- What a person grips to unlock a front door from inside, by turning, and sometimes by pushing in 2.2 mm first.
- Datum: outer face of the spindle's flange, on the axis.
- Spindle: a stub 7.96 mm thick and 16 mm long stands out from the datum. It has a flat 5 mm long, centred 11.7 mm out and 3.2 mm from the axis, facing down at rest, for securing the knob.
- Cylinder body: its end lies 0.3 mm behind the datum, with a 14.2 mm recess round the flange. The knob must be free to follow the push.
- Room: no more than 24.7 mm out from the datum.
- Load: 1.5 N m between finger and thumb, 2.5 N m at worst; the door may be pulled by it with 300 N.
- Mass: 50 g at most.
- Seen next to polished brass furniture. 100,000 a year.

Grip and mass pull against each other. At 29 mm across, 1.5 N m takes 1500 / 29 = 52 N at each edge, which fingers can manage. A round knob of that size and 14 mm length would weigh 79 g in brass, so I make it a paddle, 29 × 14 × 14 mm. The whole knob is then about 44 g.

It is sawn from round-edged C360 brass bar, which gives the paddle its outline, then turned, tapped and polished.

The neck is 13.5 mm thick, so it can enter the 14.2 mm recess. It is 7.2 mm long, which leaves 5.3 mm between paddle and cylinder when the knob is pushed in. The knob ends 21.2 mm from the datum.

An 8 mm bore 17 mm deep takes the stub. An M4 hole from the paddle's lower end, 11.7 mm out, lets a 10 mm set screw reach the flat and stay 1.3 mm below the surface. Its grip at full torque and pull is to be tested.

The part in FreeCAD (millimetres):

```python
"""Knob. x runs outward along the axis and z points up at rest; the datum, the flange's outer face, is at x = NECK_X = 35.3."""

import FreeCAD as App
import Part
from FreeCAD import Vector

HALF = 35
EDGE = 0.2
STUB_D = 8
STUB_CHAMFER = 0.5
KNOB_H, KNOB_T, KNOB_L, KNOB_X, KNOB_EDGE = 29, 14, 14, 42.5, 0.3
NECK_D, NECK_FILLET, NECK_X = 13.5, 0.2, HALF + 0.3
KNOB_BORE_DEPTH = 17
SCREW_D = 4
SCREW_X = 47

X = Vector(1, 0, 0)


def edges_at(shape, x):
    return [e for e in shape.Edges if abs(e.CenterOfMass.x - x) < 1e-5]


neck = Part.makeCylinder(NECK_D / 2, KNOB_X - NECK_X, Vector(NECK_X, 0, 0), X)
screw_hole = Part.makeCylinder(SCREW_D / 2, KNOB_H / 2, Vector(SCREW_X, 0, -KNOB_H / 2))

r = KNOB_T / 2
c = KNOB_H / 2 - r  # centre height of the rounded ends
top_right, top_left = Vector(KNOB_X, r, c), Vector(KNOB_X, -r, c)
bottom_left, bottom_right = Vector(KNOB_X, -r, -c), Vector(KNOB_X, r, -c)
outline = Part.Wire([
    Part.Arc(top_right, Vector(KNOB_X, 0, c + r), top_left).toShape(),
    Part.LineSegment(top_left, bottom_left).toShape(),
    Part.Arc(bottom_left, Vector(KNOB_X, 0, -c - r), bottom_right).toShape(),
    Part.LineSegment(bottom_right, top_right).toShape(),
])

knob = Part.Face(outline).extrude(X * KNOB_L)
knob = knob.makeChamfer(KNOB_EDGE, edges_at(knob, KNOB_X + KNOB_L))
knob = knob.fuse(neck).removeSplitter()

# The neck's root is the only closed edge on the knob's inner face
neck_root = [e for e in edges_at(knob, KNOB_X) if e.isClosed()]
knob = knob.makeFillet(NECK_FILLET, neck_root)
knob = knob.makeChamfer(EDGE, edges_at(knob, NECK_X))

bore = Part.makeCylinder(STUB_D / 2, KNOB_BORE_DEPTH, Vector(NECK_X, 0, 0), X)
countersink = Part.makeCone(
    STUB_D / 2 + STUB_CHAMFER, STUB_D / 2, STUB_CHAMFER, Vector(NECK_X, 0, 0), X
)
knob = knob.cut(bore).cut(countersink).cut(screw_hole)

result = knob
Part.show(result)
```
